Three robotic fingers share a shaft, each pulled through its own torsion spring. This part passes the spring's torque to the finger's link and measures it, up to 0.3 N m, with two strain gauges of 1.2 × 1.8 mm.

It turns on a 5.45 mm journal, between a spring support's end face (datum) and a collar 3.75 mm away. The link's 2 mm pin sits at 6 mm radius, on the collar side. Angles count clockwise from it, seen from the support. The spring, of 1.4 or 1.5 mm wire at 5.8 mm mean radius, starts 2.1 mm from the datum and 188° round from the pin; its end runs on anticlockwise, bends inward through 65° at 3 mm radius, then runs 4 mm straight. A groove in the support, 2.75 mm deep from radius 2.65 mm outward, runs 90° (or 113°) back from 296° and must allow 45° (68°) of turn. The gauge lead, on the collar side, must keep off gears beyond. Stay within 8 mm radius. Thirty a year, greased.

The torque has to pass through a short arm that bends measurably. The arm is 3.6 mm wide and 1.6 mm thick, with a notch each side where it leaves the hub, and a gauge on each flank. At 0.3 N m the pin carries 50 N. The stress is 50 × 2.25/3.46 = 33 MPa at the notches and 20 MPa under the gauges, so the signal is small and needs semiconductor gauges.

42CrMo4 is stiff and springs back cleanly; nickel plating keeps rust off. The part is milled, with 0.8 mm inside corners for a small cutter.

The hub is 3.65 mm long, which leaves 0.1 mm of end play, and its bore is 5.5 mm. A 4.7 mm radius drum fits inside the coil, and its 1.65 mm slot takes either wire. A 1 mm ear backs the slot further out. The dog fills 45° of the groove, which leaves the 45° or 68° asked for. Behind the arm the plate widens to a 6.6 mm radius fan, which fences the lead off from the gears.

The part in CadQuery (millimetres):

```python
"""Sensor crank. It turns about y on its journal, between the spring support, whose end face (the datum) is y = 1.1, and the collar at y = 4.85. Angles count from the pin, on z, toward x."""

import math
from math import asin, atan2, degrees, dist, hypot, sqrt
import cadquery as cq


def sin(a):
    return math.sin(math.radians(a))


def cos(a):
    return math.cos(math.radians(a))


def polar(r, a, at=(0, 0)):
    return at[0] + r * sin(a), at[1] + r * cos(a)


PIN_FAST = 2.02
LEAD_IN = 0.3
CRANK_R = 6
SUPPORT_Y = 1.1
CRANK_FACE = 3.2
CRANK_Y = 4.8
END_PLAY = 0.05
JOURNAL = 5.5
CRANK_HUB = 6.95
CRANK_ARM, NOTCH_R, NOTCH_FOOT, FAN_R, FAN_FROM = 3.6, 1.2, 3.6, 6.6, 68  # the arm bends between two notches; the fan fences the gauge lead off from the gears
DRUM_R, SEAT_AT, SEAT_W, EAR_R, EAR_H, EAR_TO = 4.7, 188, 1.65, 6.55, 1, 125  # the spring's arbor, where its coil ends, and the slot and ear that hold each leg
DOG_R = 2.8
DOG_ARC = 45
DOG_TO = 296
DOG_Y = -1.5
MILL_R = 0.8
DRIVE_COIL_R, HOOK_R, HOOK, HOOK_LEG = 5.8, 3, 65, 4


def side(y):
    """A workplane in x and z; it extrudes toward -y."""
    return cq.Workplane("XZ", origin=(0, y, 0))


def way(p, q):
    return degrees(atan2(q[1] - p[1], q[0] - p[0]))


def step(p, heading, length):
    return p[0] + length * cos(heading), p[1] + length * sin(heading)


def tangent(a, b):
    """Heading of the line from circle a to circle b (u, v, radius), with a positive radius on its left."""
    return way(a, b) + degrees(asin(round((a[2] - b[2]) / dist(a[:2], b[:2]), 12)))


def outline_round(plane, circles):
    """The outline round circles, anticlockwise; a negative radius is a hollow."""
    outline, last = plane, None
    for before, c, after in zip(circles[-1:] + circles, circles, circles[1:] + circles[:1]):
        come, go = tangent(before, c), tangent(c, after)
        turn = (go - come) % 360 if c[2] > 0 else -((come - go) % 360)
        start, middle, end = [step(c, come + f * turn - 90, c[2]) for f in (0, 0.5, 1)]
        if last is None:
            outline = outline.moveTo(*start)
        elif dist(last, start) > 1e-6:
            outline = outline.lineTo(*start)
        outline = outline.threePointArc(middle, end)
        last = end
    return outline.close()


def sector(y, r, start, end):
    return (
        side(y)
        .lineTo(*polar(r, start))
        .threePointArc(polar(r, (start + end) / 2), polar(r, end))
        .close()
    )


def round_inner(body, r):
    """Rounds the edges along y that lie within r of the axis."""
    return body.edges("|Y").filter(lambda e: hypot(e.Center().x, e.Center().z) < r).fillet(MILL_R)


def jaw(y, inner, outer, start, end, length):
    """Part of a ring, with round inner corners."""
    part = sector(y, outer, start, end).extrude(length).cut(side(y).circle(inner).extrude(length))
    return round_inner(part, (inner + outer) / 2)


def hub_and_wing(y, hub, wing, start, end, length):
    part = side(y).circle(hub).extrude(length).union(sector(y, wing, start, end).extrude(length))
    return round_inner(part, (hub + wing) / 2)


def spring_seat(y, sense):
    """The slot for one end of a drive spring: a hook that runs on from the coil in that sense, and a straight leg."""
    hook = [polar(HOOK_R, SEAT_AT + sense * a, polar(DRIVE_COIL_R - HOOK_R, SEAT_AT)) for a in (0, HOOK / 2, HOOK)]
    return (
        side(y)
        .moveTo(*hook[0])
        .threePointArc(hook[1], hook[2])
        .lineTo(*polar(HOOK_LEG, SEAT_AT + sense * (HOOK + 90), hook[-1]))
        .offset2D(SEAT_W / 2)
    )


NOTCH_Z = sqrt((NOTCH_FOOT + NOTCH_R) ** 2 - (CRANK_ARM / 2 + NOTCH_R) ** 2)


def crank_plate():
    """Torque sensor: the torque comes in at the hub and bends the arm, which has a gauge on each flank and the drive link at its end."""
    half = [(*polar(FAN_R - 1, FAN_FROM), 1), (CRANK_ARM / 2 + NOTCH_R, NOTCH_Z, -NOTCH_R)]
    circles = [*half, (0, CRANK_R, CRANK_ARM / 2), *[(-x, z, r) for x, z, r in half[::-1]], (0, 0, FAN_R)]
    plate = outline_round(side(CRANK_Y), circles).extrude(CRANK_Y - CRANK_FACE)
    pin_hole = side(CRANK_Y).center(0, CRANK_R).circle(PIN_FAST / 2).extrude(CRANK_Y - CRANK_FACE)
    return plate.cut(pin_hole)


drum_length = CRANK_FACE - SUPPORT_Y - END_PLAY
drum = (
    hub_and_wing(CRANK_FACE, CRANK_HUB / 2, DRUM_R, SEAT_AT - EAR_TO, DOG_TO, drum_length)
    .union(sector(CRANK_FACE, EAR_R, SEAT_AT - EAR_TO, SEAT_AT - HOOK).extrude(EAR_H))
    .cut(spring_seat(CRANK_FACE, -1).extrude(drum_length))
)

dog = jaw(SUPPORT_Y + END_PLAY, DOG_R, DRUM_R, DOG_TO - DOG_ARC, DOG_TO, SUPPORT_Y + END_PLAY - DOG_Y)

# the journal's bore, with the chamfer at its mouth
bore = (
    cq.Workplane("XY")
    .polyline([
        (0, SUPPORT_Y),
        (JOURNAL / 2, SUPPORT_Y),
        (JOURNAL / 2, CRANK_Y - LEAD_IN),
        (JOURNAL / 2 + LEAD_IN, CRANK_Y),
        (0, CRANK_Y),
    ])
    .close()
    .revolve(360, (0, 0, 0), (0, 1, 0))
)

result = crank_plate().union(drum).union(dog).cut(bore)
```
